Each of a pump's four rubber mounts needs a hard core that takes the floor screw, an M6 from below. Measured up from the floor, a rubber pad with an 8.6 mm bore is pressed onto the core from 0 to 12.5 mm; the pump's rail, with a 13.4 mm hole, lies from 11.5 to 15 mm; and a rubber head 20 mm across, moulded round the core, reaches from 15 to 19.5 mm. Tightening the screw must not squash the rubber. Should the rubber tear while the machine is tipped, the core must still hold the rail against 200 N. It works in dusty indoor air, and 12,000 are used a year.

This is a small round part with a thread, so I turn it from free-cutting steel bar and zinc-plate it against rust.

The sleeve is 9 mm across, 0.4 mm more than the pad's bore, so the pad stays on by its own grip. It stands on the floor itself: the M6 screw pulls steel against the frame, and the rubber keeps its shape however hard the screw is tightened. The thread runs through the full 19.5 mm and leaves 1.5 mm of wall.

A collar 18 mm across and 1.5 mm thick starts at 17 mm. It lies inside the rubber head and locks it in place. It is also 4.6 mm wider than the rail's hole, so the rail cannot lift off even if the rubber fails. A 0.5 mm chamfer at the foot leads the pad on.

The model, in build123d:

```python
"""Isolator insert."""

from build123d import *

ISOLATOR_TOP = 19.5
INSERT_D = 9
INSERT_HEAD_D = 18
INSERT_HEAD = (17, 18.5)


def turned(*profile):
    """A solid of revolution through corners (diameter, z)."""
    with BuildPart() as piece:
        with BuildSketch(Plane.XZ):
            Polygon(*[(d / 2, z) for d, z in profile], align=None)
        revolve(axis=Axis.Z)
    return piece.part


def isolator_insert_blank():
    """Its collar, bedded in the rubber, is wider than the rail's hole"""
    low, high = INSERT_HEAD
    return turned((0, 0), (INSERT_D - 1, 0), (INSERT_D, 0.5), (INSERT_D, low), (INSERT_HEAD_D, low), (INSERT_HEAD_D, high), (INSERT_D, high), (INSERT_D, ISOLATOR_TOP), (0, ISOLATOR_TOP))


with BuildPart() as insert:
    add(isolator_insert_blank())
    Hole(6 / 2)  # M6 for the floor screw

result = insert.part
```
